Our planer has a chip hood that turns over by 180 degrees: it lies below the cutterblock for surfacing and above it for thicknessing. One port serves both. I need a divider inside the hood that leads the chips to the port either way and closes the feed side when the hood is turned over.

Take the hood's pivot axis as datum, in the surfacing position. The port's bore is 96 mm. Its centre is 92 mm below the axis, in an end wall whose inner face is 223.5 mm away from the axis, on the side away from the cutterblock. The hood's sides are 312 mm apart.

With the hood turned over, a row of round fingers lies below the divider's free edge. Their tops are 9 mm above the axis, 29 mm toward the cutterblock. Don't touch them, but leave no more than 5 mm. Only air and chips load it. 200 a year.

Two fixed points give the shape: the middle of the port, and a line just above the fingers. A sheet with one bend joins them.

From the end wall a flat leg of 83.5 mm runs in at the port's centre height. It splits the bore, so each mode has about 3,500 mm². Then the sheet slopes up by about 35 degrees to the free edge, which lies 29 mm beside and 13 mm below the pivot. Turned over, that edge is 13 mm above the pivot, 4 mm over the fingers.

Air and chips load it lightly, so 1.5 mm S235 steel is enough, laser-cut and folded with a 1.5 mm inside radius. It fills the full 312 mm between the sides. I weld it to the sides and the end wall, and powder-coat it afterwards.

The model, in CadQuery:

```python
"""Chip baffle, in the surfacing position.

The origin is the middle of the cutterblock, with x along it and z up; the hood's pivot axis lies at y = -160, z = 0.
"""

import math

import cadquery as cq

COVER = 1.5
KNIFE_CIRCLE = 72
BED_Z = KNIFE_CIRCLE / 2
INFEED_CUT = 2
CHIP_STOP = (-45, -42)
CHIP_W = 312
CHIP_FLOOR = [(-385, -BED_Z + INFEED_CUT), (-385, -150), (-70, -150), (75, -70), (75, CHIP_STOP[1] - 4)]
CHIP_PORT = (0, -92)
CHIP_BAFFLE = [(-189, -13), (-300, CHIP_PORT[1]), (CHIP_FLOOR[0][0] + COVER, CHIP_PORT[1])]  # turned over, its edge stands 4 above the fingers

# Bent sheet with an inside radius of one thickness; the metal lies left of the line
top, bend, end = CHIP_BAFFLE
slope = math.atan2(top[1] - bend[1], top[0] - bend[0])
far_top = (top[0] + COVER * math.sin(slope), top[1] - COVER * math.cos(slope))
far_bend = (bend[0] + COVER * math.tan(slope / 2), bend[1] - COVER)
far_end = (end[0], end[1] - COVER)

result = (
    cq.Workplane("YZ")
    .polyline([top, bend, end, far_end, far_bend, far_top])
    .close()
    .extrude(CHIP_W / 2, both=True)
    .edges(cq.selectors.NearestToPointSelector((0, *bend)))
    .fillet(COVER)
    .edges(cq.selectors.NearestToPointSelector((0, *far_bend)))
    .fillet(2 * COVER)
)
```
